Four M6 bolts hold a delivery robot's plastic cabin and its electronics tray on the chassis. Each needs a spacer round it. Heights are from the top of the chassis lip, 2 mm of 5052-H32 aluminium. The bolt's clinch nut sits in an 8.7 mm hole in it, pressed in from below, and ends short of the lip's top.

- A 1 mm cover sheet with a 12.5 mm hole lies on a foam gasket. Its top must be held at 2.8 mm.
- The tray's underside must stand at 15 mm, whatever the cabin does.
- The cabin floor lies under the tray. It has a 13 mm hole and is anywhere from 2.4 to 3.6 mm thick.
- A rubber washer, 12 × 24 and 5 mm thick when free, must press the floor up against the tray.
- Bolt tension: take 5 kN.
- Damp surroundings. 1,000 a year.

The bolt's force must not pass through a floor of uncertain thickness, so the spacer carries it straight from tray to chassis. It is turned from 6061-T6 bar, 15 mm long, with a 6.6 mm bore.

A 12 mm spigot at each end passes the sheet and the floor. Between them is a 24 mm collar, as wide as the rubber washer. Its lower shoulder, at 2.8 mm, holds the cover down and so fixes the gasket's squeeze. Its upper shoulder, at 8 mm, leaves the washer 4.6 mm under the thinnest floor and 3.4 mm under the thickest. From a free 5 mm it always presses.

The chamfered spigot ends are the smallest section: 5,000 N on 64 mm² is 78 MPa, well within this alloy. On the lip, the nut's hole leaves the lower end only 39 mm² to stand on. That makes 128 MPa, which the softer lip bears too, as it yields at about 190 MPa. Anodising protects it.

The part in build123d (millimetres):

```python
"""Cabin spacer. z is the height above the ground; the top of the chassis lip is at 188. The bolt clamps the spacer to the lip. Its lower spigot sets the gasket's squeeze, and its upper one that of the pad, which presses a floor of 2.4 to 3.6 up against the tray."""

from build123d import *

TUB_Z = (76, 188)
COVER_T = 1
COVER_GASKET = (3, 1.8)
SPACER_D, SPACER_SPIGOT, CABIN_PAD = 24, 12, (5, 4)  # the rubber pad on each spacer, free and squeezed
COVER_Z = TUB_Z[1] + COVER_GASKET[1]
CABIN_Z = (200, 524)
WALL = 3
FLOOR_Z = CABIN_Z[0] + WALL
CLEAR = {3: 3.4, 4: 4.5, 5: 5.5, 6: 6.6}  # ISO 273 clearance holes


def lathe_form(*points, mode=Mode.ADD):
    """Revolves the outline (radius, z) about Z. A third number rounds that corner."""
    with BuildSketch(Plane.XZ) as section:
        add(rounded_polygon(*points))
    revolve(section.sketch, Axis.Z, mode=mode)


def rounded_polygon(*points):
    """A face through the points (x, y); a third number rounds that corner."""
    with BuildSketch() as shape:
        flat = [p[:2] for p in points]
        area = sum(a[0] * b[1] - a[1] * b[0] for a, b in zip(flat, flat[1:] + flat[:1]))
        Polygon(*(flat if area > 0 else flat[::-1]), align=None)
        for x, y, radius in (p for p in points if len(p) == 3):
            fillet(shape.vertices().sort_by_distance((x, y, 0))[0], radius)
    return shape.sketch


SPACER_STEPS = [TUB_Z[1], COVER_Z + COVER_T, CABIN_Z[0] - CABIN_PAD[1], FLOOR_Z]
SPACER_LOWER, SPACER_UPPER = ([(SPACER_SPIGOT / 2 - 0.4, end), (SPACER_SPIGOT / 2, end + way * 0.4), (SPACER_SPIGOT / 2, face), (SPACER_D / 2 - 0.5, face), (SPACER_D / 2, face + way * 0.5)]
                              for end, face, way in ((*SPACER_STEPS[:2], 1), (*SPACER_STEPS[:1:-1], -1)))

with BuildPart() as spacer:
    lathe_form((CLEAR[6] / 2, SPACER_STEPS[0]), *SPACER_LOWER, *SPACER_UPPER[::-1], (CLEAR[6] / 2, SPACER_STEPS[-1]))

result = spacer.part
```
